- Lid over the brake plug of a servo motor; a fitter removes it to unplug the brake.
- Mates with a flat box top that has four M3 tapped holes on a 32 mm square. Measured from their middle, the box reaches 22 mm forward, where it is 48 wide, and 21 mm back, where it is 44 wide.
- A 1 mm rubber gasket lies between and must be pressed evenly to 0.85 mm, also midway between screws.
- A connector housing stands 24.5 mm ahead of the middle.
- Coolant, chips and the odd knock; IP67.
- Yearly need: 10,000.

The lid's real work is to press rubber evenly with only four screws, so stiffness decides it. Bending falls with the cube of thickness: a 2 mm plate bows an eighth as much between screws as a 1 mm one, and the gasket has only 0.15 mm of squeeze to lose. Steel is three times as stiff as aluminium and cheap in this size, so I take 2 mm DC01.

A flat plate needs no forming. One compound die blanks the outline and pierces the four 3.4 mm holes; tumbling takes off the burrs and paint keeps rust away. The outline follows the box, 44 mm wide at the back and 48 mm in front, with 3 mm corners. Its front edge stops 21.5 mm from the middle, 3 mm clear of the connector housing.

The model, in OpenSCAD:

```openscad
// Access cover.

$fn = 96;

CLEAR_3 = 3.4;
BOX_W = [48, 44];
BOX_L = 43;
BOX_SCREW = 32;
BOX_MID = 22;
ACCESS_T = 2;
ACCESS_CORNER = 3;
eps = 0.01;

// The whole outline from its right half, which runs upward.
function mirrored(right) = [
    each right,
    for (i = [len(right) - 1 : -1 : 0]) [-right[i].x, right[i].y]
];

// About the middle of its four screws; y points to the front.
module access_outline() {
    offset(r = ACCESS_CORNER)
        offset(delta = -ACCESS_CORNER)
            polygon(mirrored([
                [BOX_W[1] / 2, BOX_MID - BOX_L],
                [BOX_W[0] / 2, BOX_MID - 0.5]
            ]));
}

module cover() {
    difference() {
        linear_extrude(ACCESS_T)
            access_outline();
        for (x = [-1, 1], y = [-1, 1])
            translate([x * BOX_SCREW / 2, y * BOX_SCREW / 2, -eps])
                cylinder(d = CLEAR_3, h = ACCESS_T + 2 * eps);
    }
}

cover();
```
